In a sloping crate lane, a cross roller swings up to stop the queue, and this lever is the driven one of the two arms that carry it. From the pivot's axis, measured down the lane and square to it, the roller's axle is at (275, −4) mm and is held by an M6 screw in its end. The cylinder's shoulder screw, M6, is at (385, −110), and a tube 20 mm across that turns the second arm is welded on at (−30, −71). The pivot runs in a plastic bush of 10 mm outside diameter. The cylinder pushes with 188 N, and the queue pulls each arm with 51 N. We build 36 a year for damp, dusty places.

The four points lie in one plane and the loads are small, so the lever is a flat 6 mm S235 plate, laser cut.

From pivot to roller it is a strip about 30 mm deep, nearly in line with the queue's pull, so the crates mostly stretch it. Beyond the roller it turns down to the cylinder's pin. Even if the full 188 N acted square to the 153 mm between pin and roller, the strip would see 29 N m and about 32 MPa.

The pivot hole is reamed to 10 mm for a pressed bush. The pin's hole is tapped M6, and the roller's is a plain 6.6 mm. A short leg leads to the tube, with an 8 mm hole that vents it during welding and coating.

CAD program (FreeCAD, mm):

```python
"""Rocker lever."""

import math

import FreeCAD as App
import Part
from FreeCAD import Vector

THICK = 6
M6_FREE = 6.6
BUSH_SEAT = 10
ROLLER_D = 30
STOP_U = 1650
ROCKER_PIVOT, ROCKER_TUBE_AT, ROCKER_PIN = (1375, -15), (-30, -71), (385, -110)  # a crate pulls nearly through the pivot
STOP_SINK = 4
ROCKER_ROLLER = (STOP_U - ROCKER_PIVOT[0], -ROLLER_D / 2 - STOP_SINK - ROCKER_PIVOT[1])


def outline(points, radius):
    """A polygon with rounded corners."""
    corners = [Vector(*p, 0) for p in points]
    arcs = []
    for i, p in enumerate(corners):
        a = (corners[i - 1] - p).normalize()
        b = (corners[(i + 1) % len(corners)] - p).normalize()
        half = a.getAngle(b) / 2
        run = radius / math.tan(half)
        middle = p + (a + b).normalize() * (radius / math.sin(half) - radius)
        arcs.append((p + a * run, middle, p + b * run))
    edges = []
    for i, (start, middle, end) in enumerate(arcs):
        edges.append(Part.LineSegment(arcs[i - 1][2], start).toShape())
        edges.append(Part.Arc(start, middle, end).toShape())
    return Part.Face(Part.Wire(edges))


def holes(d, points):
    """Holes at these points: through all."""
    return [Part.makeCylinder(d / 2, 2 * THICK, Vector(*p, -THICK)) for p in points]


drive = True

(tu, tw), (ru, rw), (pu, pw) = ROCKER_TUBE_AT, ROCKER_ROLLER, ROCKER_PIN
nose = [(pu + 22, pw), (pu, pw - 20), (ru - 16, rw - 15)] if drive else [(ru + 14, rw - 15)]
profile = outline([(tu - 22, tw - 14), (-12, 15), (ru + 14, rw + 15), *nose, (16, -15), (tu + 12, tw - 14)], 10)
profile.translate(Vector(0, 0, -THICK / 2))
arm = profile.extrude(Vector(0, 0, THICK))

cutters = holes(BUSH_SEAT, [(0, 0)])
cutters += holes(M6_FREE, [ROCKER_ROLLER])
cutters += holes(8, [ROCKER_TUBE_AT])  # vents the tube
if drive:
    cutters += holes(6, [ROCKER_PIN])

result = arm.cut(cutters)
Part.show(result)
```
